- Supports cables just after they have turned into the branch of a tray tee.
- Position: axis 25.4 mm above the base; datum at mid length.
- Its axis meets the cable faces of two curved aluminium sides at ±152.5 mm, 31° from square. The sides are 3.2 mm thick, with 26 mm holes bored along the axis.
- The sides' outer faces are open for tools, and must end up smooth.
- The swaging dies in the shop work up to 15° from square.
- Cables should rest 33.8 mm above the base, on a broad face.
- Carries 890 N at the middle and 94 N of spread cable.
- One per tee, 2,000 tees a year, exposed to rain.

At 31° the webs are beyond the swaging dies, so this rung is held by welds alone. It runs through both holes, and each end is sawn to a mitre that lies flush with the outer face, where the torch can reach all round. The bore is left open.

Tube of 25.4 mm slides through the 26 mm holes. Between the sides it is pressed to a flat 8.4 mm above the axis, about 20 mm wide, for the cables to lie on. Next to the webs it stays round for 10 mm, so that it still fits its holes, and then slopes down over 10 mm.

The wall follows from bending. With pinned ends the moment is 890 × 305 / 4 + 94 × 305 / 8 = 71,400 N·mm. A 2.5 mm wall leaves 812 mm³ after flattening, so 88 MPa against 110 MPa for 6061-T4. A 1.5 mm wall would reach 112 MPa even as a round tube. The T4 temper also lets the flat be pressed cold.

The model, in FreeCAD:

```python
"""Long branch rung."""

import math
import FreeCAD as App
import Part
from FreeCAD import Vector

INCH = 25.4
WIDTH = 9 * INCH  # NEMA VE 1 inside width, at all three openings
RADIUS = 10.5 * INCH  # cable face of the curved rails; tighter than the 12 in at which NEMA VE 1's radii begin
LENGTH = WIDTH + 2 * RADIUS
BRANCH_SETBACK, BRANCH_PITCH = 2.5 * INCH, 74
LONG_Y = BRANCH_SETBACK + BRANCH_PITCH  # from the branch opening
WEB = INCH / 8  # web and flanges
TUBE_D = 1 * INCH
RUNG_WALL = 2.5
FLAT_Z = 8.4  # from the axis up to the flat that cables lie on; the die leaves its creases rounded
FLAT_SPREAD = 0.5  # a side: the pressed tube keeps its wall and its girth
FLAT_LAND, FLAT_RAMP = 10, 10  # round tube next to a web, then the slope down to the flat
OVERRUN = 30  # how far stock and cutters run past a web


def arc_reach(offset, depth=0):
    """How far a curved web, at a depth behind its cable face, lies from its centre along a line that passes it at this offset."""
    return math.sqrt((RADIUS - depth)**2 - offset**2)


def half_span(y, depth=0):
    """Half the distance between the curved webs, y from the branch opening."""
    return LENGTH / 2 - arc_reach(y, depth)


def polygon(*points):
    """A flat face with these corners."""
    return Part.Face(Part.makePolygon([*points, points[0]]))


def flattened_rod(start, end, depth=0):
    """The outside of a rung, or its bore at a wall's depth: round at both ends, and pressed flat between."""
    r, flat = TUBE_D / 2 - depth, FLAT_Z - depth
    wide, first, last = r + FLAT_SPREAD, start + FLAT_LAND, end - FLAT_LAND
    profile = polygon(Vector(end + OVERRUN, 0, 0), Vector(end + OVERRUN, r, 0),
                      Vector(last, r, 0), Vector(last - FLAT_RAMP, wide, 0),
                      Vector(first + FLAT_RAMP, wide, 0), Vector(first, r, 0),
                      Vector(start - OVERRUN, r, 0), Vector(start - OVERRUN, 0, 0))
    rod = profile.revolve(Vector(0, 0, 0), Vector(1, 0, 0), 360)
    press = polygon(Vector(first, -TUBE_D, wide), Vector(first + FLAT_RAMP, -TUBE_D, flat),
                    Vector(last - FLAT_RAMP, -TUBE_D, flat), Vector(last, -TUBE_D, wide),
                    Vector(last, -TUBE_D, TUBE_D), Vector(first, -TUBE_D, TUBE_D))
    return rod.cut(press.extrude(Vector(0, 2 * TUBE_D, 0)))


def rung(start, end):
    """A flat-topped tube along x."""
    return flattened_rod(start, end).cut(flattened_rod(start, end, RUNG_WALL))


stock = rung(-half_span(LONG_Y), half_span(LONG_Y))
y = LONG_Y

# the ends are cut square to the radius of each curved web
middle = half_span(y, WEB)
skew = TUBE_D * y / arc_reach(y, WEB)
room = polygon(Vector(-middle + skew, -TUBE_D, -TUBE_D), Vector(middle - skew, -TUBE_D, -TUBE_D),
               Vector(middle + skew, TUBE_D, -TUBE_D), Vector(-middle - skew, TUBE_D, -TUBE_D))
tube = stock.common(room.extrude(Vector(0, 0, 2 * TUBE_D)))

result = tube
Part.show(result)
```
